A small delivery aeroplane's wing is held by four M4 bolts that pass up through a plywood deck and a plywood saddle. This part stands between the two at each bolt. Heights are from the deck's upper face, on the bolt's axis.

- The deck is 2 mm thick with a 4.5 mm hole.
- The saddle's underside is at 32 mm. It is 3 mm thick with a 6.4 mm hole, and the wing rests on its upper face.
- Each bolt is tightened to 0.5 N·m, about 625 N. The plywood may bear at most 7 MPa.
- An O-ring, 3.8 × 1 mm, sits on the bolt at the deck's upper face and keeps it from falling out. It needs room.
- The bolt is pushed in blind from below and must find its way to the wing.
- A servo case stands 6.9 mm from one bolt's axis.
- 120 are needed a year.

The part is a column in compression that must also spread its load. I print it in PA12 powder, which makes the flanges, bore and ring recess in one piece without tooling.

The stem is 9 mm across with a 4.5 mm bore, so it carries 625 / 47.7 = 13 MPa. Standing directly on the saddle, that stem would press on it with about 20 MPa. Both ends therefore widen to 13 mm flanges, which still clear the servo by 0.4 mm. The foot, less its ring recess, bears 6.0 MPa and the upper flange 6.2 MPa. Each flange is 1.5 mm thick at the rim and runs into the stem at 45°.

A 6.2 mm spigot centres the guide in the saddle. It is 2.8 mm long, so it ends below the saddle's upper face and the wing seats on plywood. The recess in the foot, 6 mm across and 1.2 mm deep, holds the O-ring without squeezing it against the deck. The continuous bore leads the bolt upwards.

The model, in CadQuery:

```python
"""Bolt guide."""

import cadquery as cq

PLAY = 0.2  # the spigot ends this far below the saddle's upper face, and the recess is this much wider and deeper than the O-ring
PLY = 3
THIN_PLY = 2
M4_HOLE = 4.5
BACK = 143
DECK_Z = 106
SADDLE_Z = BACK - PLY
BOLT_RING = (3.8, 1)
BOLT_GUIDE = (9, 13, 1.5, 6.2)  # stem, flanges, their thickness, spigot: at 0.5 N m no plywood in the stack bears over 7 MPa
DECK_TOP = DECK_Z + THIN_PLY

(stem, flange, thick, spigot), height = BOLT_GUIDE, SADDLE_Z - DECK_TOP
foot = [(flange / 2, 0), (flange / 2, thick), (stem / 2, thick + (flange - stem) / 2)]

spigot_pillar = (
    cq.Workplane("XY", origin=(0, 0, height))
    .circle(spigot / 2)
    .extrude(PLY - PLAY)
    .faces(">Z")
    .chamfer(0.3)
)
guide = (
    cq.Workplane("XZ")
    .polyline([(0, 0), *foot, *[(radius, height - z) for radius, z in foot[::-1]], (0, height)])
    .close()
    .revolve(360, (0, 0, 0), (0, 1, 0))
    .union(spigot_pillar)
    .faces("<Z")
    .workplane(origin=(0, 0, 0))
    .cboreHole(M4_HOLE, BOLT_RING[0] + 2 * BOLT_RING[1] + PLAY, BOLT_RING[1] + PLAY)
)

result = guide
```
